The flood lamp stands on top of a round-backed camera housing and needs a post to lift it clear. Heights are from the housing's centre line, lengths run backward from the tilt axis.

The housing has a milled flat at height 69, 23 mm wide, from 19 to 100 mm. It has two M5 threads at 28 and 46 mm. The lamp has a tail 14 mm wide and 14 high, with matching plain holes. Its axis is 16 mm above the tail's underside, and its body, 56 mm across, begins ahead of 8 mm. It should clear the housing's crown, at 70, by 5 mm or more. A cable gland occupies the flat from 79 mm on.

Someone may grab the lamp and pull sideways with 100 N, 100 mm ahead of the screws' middle. Rain and sun. 200 a year.

To clear the crown by 5 mm the post must be at least 18 mm high. I take 22, which puts the lamp's underside at 79, with 9 mm of air.

It is a plain block of 6061, 14 mm wide like the lamp's tail, 34 long and 22 high, sawn from 25 x 15 flat bar, milled to size, drilled and powder coated. Its top and underside are masked, because a powder coat creeps under the clamp and lets the screws go slack. It ends at 54 mm, well short of the gland. Two 5.5 mm holes let long screws clamp tail, post and housing together, so the post has no threads of its own.

The sideways pull twists more than it tips. Twisting: 100 x 100 / 18 = 556 N at each screw. Tipping, with the lamp's axis 38 mm above the flat: 100 x 38 / 7 / 2 = 271 N of tension each. Both need well-tightened M5 screws, because friction has to carry the twist. The front screw also takes half of the pull itself, so friction has to hold 556 + 50 = 606 N there. At a friction coefficient of 0.2 that takes 606 / 0.2 = 3030 N of clamping force. An M5 screw tightened to 4 N m gives about 4 / (0.2 x 0.005) = 4000 N, so the joint holds.

The part in FreeCAD (millimetres):

```python
"""Flood post."""

import FreeCAD as App
import Part
from FreeCAD import Vector

CLEAR = {3: 3.4, 4: 4.5, 5: 5.5, 6: 6.6, 8: 9}
FLOOD_SEAT = 69
FLOOD_SCREWS = (28, 46)
FLOOD_TAIL = 14
FLOOD_POST = (FLOOD_TAIL, 22, 34)

w, h, l = FLOOD_POST
post = Part.makeBox(w, l, h, Vector(-w / 2, sum(FLOOD_SCREWS) / 2 - l / 2, FLOOD_SEAT))
holes = [Part.makeCylinder(CLEAR[5] / 2, h, Vector(0, y, FLOOD_SEAT)) for y in FLOOD_SCREWS]
post = post.cut(holes)

result = post
Part.show(result)
```
